A white LED on a circuit board inside a sealed box has to light a filter that stands in front of the box, in a pool robot working down to 4 m. From the outer face of a round seat, 11.4 mm across, on the box's roof, a 5.2 mm hole leads 7 mm straight down into the box; the board's face is 24.4 mm below the seat, and the lowest 2.5 mm above the board must stay free for the LED. A clear dome, glued round the seat, keeps the space above it dry: 11.6 mm across and 16 mm high inside. The light should leave level, toward the front. This part also closes the hole, as a second barrier if the dome leaks; we need 60,000 a year.

Light that goes up a rod and must leave it level can be turned by a 45° end face, with no mirror. In polycarbonate total reflection against air starts at 39°, so 45° works; against water it would start only at 57°, which is why this end relies on the dry dome. That holds for light that comes straight up. The LED's light spreads in the rod, and rays that lean more than 6° to the rear pass out through the slanted face: about a third of the light is lost that way, and the rest is turned forward.

The rod is 5 mm across and reaches 21.4 mm below the seat, so it ends 3 mm above the board. Above the seat it rises about 11 mm, inside the dome's 16, and its slanted face looks up and to the rear, which throws the light forward.

A 10 mm flange, 2 mm thick, rests on the seat, sets the height and gives the glue a ring to seal the hole. Hole and seat are round, so with a plain round flange nothing would set the part's turn, and it could be glued in with its light going to any side. The flange therefore has a flat at its rear, 4 mm from the axis and 6 mm long, by which a fixture holds the part while the glue sets. Between flat and hole the glue still has 1.4 mm. The shaft tapers for the mould, by 0.6° below the flange and by 1° above it. The halves are polished, and the gate is on the flange's rim, opposite the flat and out of the light's path.

CAD program (OpenSCAD, mm):

```openscad
/* Light guide. Takes the light from the board through the cover; its slanted end, dry under the dome, throws it forward, toward -y, into the filter. */

$fn = 96;

DRAFT = 1;
TAPER = 0.6;
BLOCK = 3;
BOX_TOP = 135;
BOARD_AT = [83, 97, 116];
BOARD_T = 1.6;
LIGHT_D = 5;
DOME_SEAT = 4;

function lean(height, draft = DRAFT) = height * tan(draft);

r = LIGHT_D / 2;
foot = BOARD_AT[2] + BOARD_T + 3 - BOX_TOP - BLOCK - DOME_SEAT;
top = 12;

difference() {
    rotate_extrude()
        polygon([
            [0, top], [r - lean(top - 2), top], [r, 2],
            [4.2, 2], [5, 1.2], [5, 0],
            [r, 0], [r - lean(-foot, TAPER), foot], [0, foot]
        ]);

    rotate([90, 0, 90])
        translate([0, 0, -r])
            linear_extrude(2 * r)
                polygon([[-r - 1, top + 0.5], [r + 1, top + 0.5], [r + 1, top - LIGHT_D - 1.5]]);

    // flat at the flange's rear, by which the gluing fixture sets the part's turn
    translate([-6, 4, -1])
        cube([12, 2, 4]);
}
```
